- Top half of a quadcopter's hub; a like-sized lower plate lies 64 mm below. Positions in mm from the centre, x across, y to the rear.
- Four arms, 40.5 degrees from x. Their clamps have M6 threads 214 and 309 along each arm, 20.5 to both sides, and pinch screws to be tightened from above at 214 and 309, 30 to one side. An M5 pin enters each arm from above at 214.
- Side beams: M6 at (±248, ±132).
- Avionics mounts, M4: (±58, -42), (±58, 215). Canopy pillars, M4: (±76, -62), (±84, 215). Nose and tail: 3.5 mm screws at (±105, ±216).
- The hub's shell hangs from the lower plate on 3.5 mm screws with 6.6 mm heads, at (±96, ±216), (±140, ±216), (±205, ±172) and (±212, ±114). They are put in from above, through this plate, before the arms.
- Power terminals under (0, -132) have a hood of 92 x 136 that is fitted from above.
- Each rotor lifts up to 445 N at 1,000 along its arm; the load hangs at x = ±255. That pushes up to 6.8 kN through this plate.
- 40 a year.

Across its narrowest middle section the plate has about 215 mm² of metal, so 6.8 kN gives only some 32 MPa. Buckling decides, not strength. Laser-cut 7075-T6, 2.28 mm thick, keeps it light and leaves the bolt holes strong in bearing.

Metal stays only where force runs. Two diagonals, 28 mm wide, join opposite arms, and strips 26 mm wide tie the arms together at front and rear. The front window between them passes the hood and gives access to the terminals.

Nine holes of 4.5 mm take spacers to the lower plate: one at the centre, one 112 mm out toward each arm and four on the strips. They cut a diagonal's free length from 428 to 112 mm. I estimate buckling at 2.4 times full thrust, still to be tested. Holes of 6 mm let a key through to the pinch screws. The plate is anodised.

CAD program (CadQuery, mm):

```python
"""Upper plate."""

import math
import cadquery as cq

ARM_ANGLE = 40.5
ARM_HEADINGS = (-ARM_ANGLE, ARM_ANGLE - 180, 180 - ARM_ANGLE, ARM_ANGLE)
CLAMP_AT = (214, 309)
CLAMP_SCREW_Y = 20.5
PINCH_Y = 30
PLATE_T, PLATE_SPACER_AT, DIAGONAL_SPACER_AT = 2.28, (44, 215), 112
PLATE_DIAGONAL, PLATE_STRIP, PLATE_SIDE = 28, (203, 229), 104
NOSE_POST, NOSE_LUG, SHOULDER_POSTS = (96, -216), (105, -216), ((140, -216), (205, -172))
BELLY_POST = (212, 114)
YOKE_SEAT_X = 255
BEAM_T = 14
BEAM_SCREW_Y = 132
DAMPERS = ((-58, -42), (58, -42), (-58, 215), (58, 215))
PILLARS = ((-76, -62), (76, -62), (-84, 215), (84, 215))
CLEAR = {3: 3.4, 4: 4.5, 5: 5.5, 6: 6.6, 8: 9}


def sin(degrees):
    return math.sin(math.radians(degrees))


def cos(degrees):
    return math.cos(math.radians(degrees))


def tan(degrees):
    return math.tan(math.radians(degrees))


def pair(x, y=0):
    return [(-x, y), (x, y)]


def four(x, y):
    return pair(x, -y) + pair(x, y)


def outline(points):
    """A polygon of the plate's thickness; the third number rounds that corner."""
    body = cq.Workplane("XY").polyline([p[:2] for p in points]).close().extrude(PLATE_T)
    for x, y, radius in points:
        body = body.edges(cq.selectors.NearestToPointSelector((x, y, PLATE_T / 2))).fillet(radius)
    return body


def both_sides(points):
    """The points of a right half, followed by their mirror images."""
    return [*points, *[(-p[0], *p[1:]) for p in reversed(points)]]


PINCHES = [(x, PINCH_Y) for x in CLAMP_AT]


def on_arms(reach, across):
    return [(reach * cos(a) - across * sin(a), reach * sin(a) + across * cos(a)) for a in ARM_HEADINGS]


CLAMP_SCREWS = [p for reach in CLAMP_AT for across in (-CLAMP_SCREW_Y, CLAMP_SCREW_Y) for p in on_arms(reach, across)]
PLATE_SCREWS = CLAMP_SCREWS + four(YOKE_SEAT_X - BEAM_T / 2, BEAM_SCREW_Y)
PLATE_SPACERS = [(0, 0), *on_arms(DIAGONAL_SPACER_AT, 0), *four(*PLATE_SPACER_AT)]
PINCH_KEYS = [p for reach, across in PINCHES for p in on_arms(reach, across)]
SHELL_SCREWS = [p for x, y in (NOSE_POST, *SHOULDER_POSTS, BELLY_POST) for p in four(x, y)]
BRACE_SCREWS = four(*NOSE_LUG)


def hub_plate():
    """Two diagonals and two strips join the arms; spacers tie the plates so that the upper one buckles at 2.4 times full thrust."""
    slope, rise, (inner, outer) = tan(ARM_ANGLE), PLATE_DIAGONAL / 2 / cos(ARM_ANGLE), PLATE_STRIP
    seat, beam = YOKE_SEAT_X - 0.5, BEAM_SCREW_Y - 9
    quarter = [(222, -outer, 8), (263, -181, 8), (seat, -160, 20), (seat, -beam, 5), (218, -PLATE_SIDE, 20), ((PLATE_SIDE + rise) / slope, -PLATE_SIDE, 40)]
    rim = outline(both_sides([*quarter, (rise / slope, 0, 16), *[(x, -y, r) for x, y, r in reversed(quarter)]]))
    window = outline([(0, rise, 16), *both_sides([(118, 118 * slope + rise, 40), (146, inner, 16)])])
    return rim.cut(window).cut(window.rotate((0, 0, 0), (0, 0, 1), 180))


result = (
    hub_plate()
    .faces(">Z")
    .workplane(origin=(0, 0, PLATE_T))
    .pushPoints(PLATE_SCREWS)
    .hole(CLEAR[6])
    .pushPoints(PLATE_SPACERS)
    .hole(CLEAR[4])
    .pushPoints(DAMPERS + PILLARS)
    .hole(CLEAR[4])
    .pushPoints(on_arms(CLAMP_AT[0], 0))
    .hole(CLEAR[5])
    .pushPoints(PINCH_KEYS)
    .hole(6)
    .pushPoints(SHELL_SCREWS)
    .hole(8)
    .pushPoints(BRACE_SCREWS)
    .hole(3.8)
)
```
